Design the upright rod on which a small robot's sprung wheel drive slides; two rods share each drive. Heights are from the top of the chassis plate. The plate is 8 mm thick with a reamed 12 mm hole, and a deck with a 6.6 mm hole lies at 180 mm. The drive's bronze bush has a 12 mm bore and its top at 78 mm in mid-stroke. It moves 12 mm each way, and the rod must end the upward stroke.

A spring with an 18.4 mm inside diameter stands on the bush. Its upper washer, bored 17 mm, has to be held down at 167 mm against 36 to 60 N, also before the deck is fitted. The bush puts up to 14 N m of bending into the rod. Quantity: 480 a year, used indoors.

One rod does three jobs here: it guides, stops and carries the spring. The lower part is 11.94 mm thick, to run in the bush and stand in the reamed hole. 14 N m on that section gives about 84 MPa, so wear matters more than strength. I use 42CrMo4 and harden and grind the running end.

At 90 mm the rod steps up to 16 mm. The bush meets this shoulder after exactly 12 mm of rise. The thick part also fills the spring's bore loosely and keeps it straight.

Grinding can't produce a sharp corner under the shoulder: the wheel leaves a radius, and the bush, with 0.03 mm of play all round, would catch on one of 0.3 mm about 0.17 mm before it meets the shoulder. So the rod has a relief groove there, 2 mm wide and 0.3 mm deep, with 0.3 mm radii at its bottom. 14 N m on the 11.34 mm left gives about 98 MPa, still low for this steel.

A groove 12 mm in diameter at 167 mm takes a clip above the spring's washer. The spring thus pushes against the rod, and the deck goes on unloaded. Both ends have M6 threads, 16 mm deep; a large washer under the chassis stops the spring from drawing the rod upward. Flats 13 mm across at the top hold it while the screws are tightened.

The part in FreeCAD (millimetres):

```python
"""Guide rod. The thin end stands in the chassis and guides the carrier up to the shoulder. The thick end carries the spring under a clip, and has spanner flats."""

import FreeCAD as App
import Part
from FreeCAD import Vector

CHASSIS_Z = 27
CHASSIS_T = 8
FLOOR = CHASSIS_Z + CHASSIS_T
PILLAR = 180
WHEEL_D = 160
AXLE_Z = WHEEL_D / 2
GEARBOX = 60
ROD_D = 12
ROD_TOP = 16
TRAVEL = 12
ROD_FLATS = (13, 8)
ROD_GROOVE = (12, 1.35, 167)
ROD_RELIEF = (2, 0.3)  # for the grinding wheel, under the shoulder: width, and depth, which is also the radius at its bottom
BUSH_FLANGE = (22, 3)
SPRING_Z = AXLE_Z + GEARBOX / 2 + BUSH_FLANGE[1]
RUN_FIT = 0.06
PITCH = {3: 0.5, 4: 0.7, 5: 0.8, 6: 1, 8: 1.25}
TAP_DRILL = {3: 2.5, 4: 3.3, 5: 4.2, 6: 5, 8: 6.8}


def tapped(size, depth):
    """A blind thread down from the origin, drilled three pitches deeper."""
    down = Vector(0, 0, -1)
    thread = Part.makeCylinder(size / 2, depth, Vector(0, 0, 0), down)
    drill = Part.makeCylinder(TAP_DRILL[size] / 2, depth + 3 * PITCH[size], Vector(0, 0, 0), down)
    return thread.fuse(drill)


def turned(*points):
    """A solid of revolution about z from (diameter, z) points."""
    corners = [Vector(d / 2, 0, z) for d, z in points]
    profile = Part.Face(Part.makePolygon(corners + corners[:1]))
    return profile.revolve(Vector(0, 0, 0), Vector(0, 0, 1), 360)


ROD_THREAD = 16
ROD_STOP = SPRING_Z + TRAVEL - FLOOR
RELIEF_D, RELIEF_Z = ROD_D - RUN_FIT - 2 * ROD_RELIEF[1], ROD_STOP - ROD_RELIEF[0]
ROD_OUTSIDE = ((ROD_D - 2, -CHASSIS_T), (ROD_D - RUN_FIT, 1 - CHASSIS_T), (ROD_D - RUN_FIT, RELIEF_Z), (RELIEF_D, RELIEF_Z + ROD_RELIEF[1]), (RELIEF_D, ROD_STOP),
               (ROD_TOP, ROD_STOP), (ROD_TOP, PILLAR - 1), (ROD_TOP - 2, PILLAR))


def tube(outer, bore, length):
    return Part.makeCylinder(outer / 2, length).cut(Part.makeCylinder(bore / 2, length))


groove_d, groove_w, groove_z = ROD_GROOVE
part = turned((0, -CHASSIS_T), *ROD_OUTSIDE, (0, PILLAR))
part = part.makeFillet(ROD_RELIEF[1], [edge for edge in part.Edges if isinstance(edge.Curve, Part.Circle) and abs(edge.Curve.Radius - RELIEF_D / 2) < 0.01])
part = part.cut(tube(ROD_TOP + 1, groove_d, groove_w).translated(Vector(0, 0, groove_z)))
for y in (-ROD_FLATS[0] / 2 - ROD_TOP, ROD_FLATS[0] / 2):
    part = part.cut(Part.makeBox(ROD_TOP, ROD_TOP, ROD_FLATS[1], Vector(-ROD_TOP / 2, y, PILLAR - ROD_FLATS[1])))
thread = tapped(6, ROD_THREAD)
part = part.cut(thread.translated(Vector(0, 0, PILLAR)))
part = part.cut(thread.rotated(Vector(0, 0, 0), Vector(1, 0, 0), 180).translated(Vector(0, 0, -CHASSIS_T)))

result = part.removeSplitter()
Part.show(result)
```
